Cords enter a biosafety cabinet's work zone through two slit foam plugs in line. Design the enclosure on the outside of the side wall that makes a closed room between the plugs.

- Datum: the port's axis, on the wall's outer face. The wall is 1.5 mm 304 sheet, passivated after welding.
- The inner plug's ring projects 15.5 mm from the wall into the room.
- The enclosure carries the outer plug's ring on the same axis: body 50 mm across and 17 mm long, flange 56 mm across on the outside. The plug stands 5 mm out from the flange's seat.
- The two rings must not meet.
- A 20 mm hole in the wall, 74 mm rearward and 26 mm below the axis, leads to a duct under suction. It must draw on the room and drain it.
- The cabinet's side panel is 70.8 mm from the wall.
- Tight at 500 Pa, against infectious aerosol, solvent vapour and decontamination gas.
- 400 a year.

The room has to take in both the port and the suction hole, so I make one open pan, 130 x 76 x 56 mm, with its rim on the wall. It is laser cut and bent from 1.5 mm 304, like the wall it is welded to. The corners and bend reliefs are welded shut, because a leak here would bypass the plugs.

The ring's hole is 50.2 mm and sits 28 mm forward of the pan's middle. That lets the pan reach 91.5 mm rearward inside, past the suction hole's far edge at 84.

The lower wall's inner face is 36.5 mm below the axis and the suction hole's lower edge is at 36, so only 0.5 mm of liquid can stay behind.

The depth of 56 leaves 56 - 15.5 - 17 = 23.5 mm between the rings, where the suction can reach. Outside, the plug still clears the side panel by 70.8 - 56 - 5 = 9.8 mm.

The part in CadQuery (millimetres):

```python
"""Port box.

The origin is the middle of the pan's floor, on its outer face, 56 from the wall.
X points to the cabinet's rear, Z to the wall; the port's axis is at X = -28.
PORT_Y and PORT_BOX_Y are measured from the cabinet's back, negative forward.
"""

import cadquery as cq

T = 1.5
PORT_Y = -178
PORT_D = 50
PORT_BOX = (130, 76, 56)
PORT_BOX_Y = -150


def flange(x, width, height, t):
    """A flange bent up from the sheet's edge, with its outer face at x."""
    corner = 2 * t
    return (
        cq.Workplane("XZ")
        .moveTo(x - corner - 1, 0)
        .lineTo(x - corner, 0)
        .tangentArcPoint((x, corner), relative=False)
        .lineTo(x, height)
        .lineTo(x - t, height)
        .lineTo(x - t, corner)
        .tangentArcPoint((x - corner, t), relative=False)
        .lineTo(x - corner - 1, t)
        .close()
        .extrude(width / 2, both=True)
    )


def pan(length, width, depth, t):
    """A sheet with four walls folded up, their corners closed for welding."""
    box = cq.Workplane("XY").box(length - 4 * t, width - 4 * t, t, centered=(True, True, False))
    for quarter in range(4):
        across, along = (length, width) if quarter % 2 == 0 else (width, length)
        bottom = 2 * t + 0.5
        wall = (
            cq.Workplane("XY", origin=(across / 2 - t / 2, 0, bottom))
            .box(t, along - 2 * t - 0.2, depth - bottom, centered=(True, True, False))
            .union(flange(across / 2, along - 4 * t, 2 * t + 1, t))
        )
        box = box.union(wall.rotate((0, 0, 0), (0, 0, 1), 90 * quarter))
    return box


port = cq.Workplane("XY").center(PORT_Y - PORT_BOX_Y, 0).circle((PORT_D + 0.2) / 2).extrude(T)

result = pan(*PORT_BOX, T).cut(port)
```
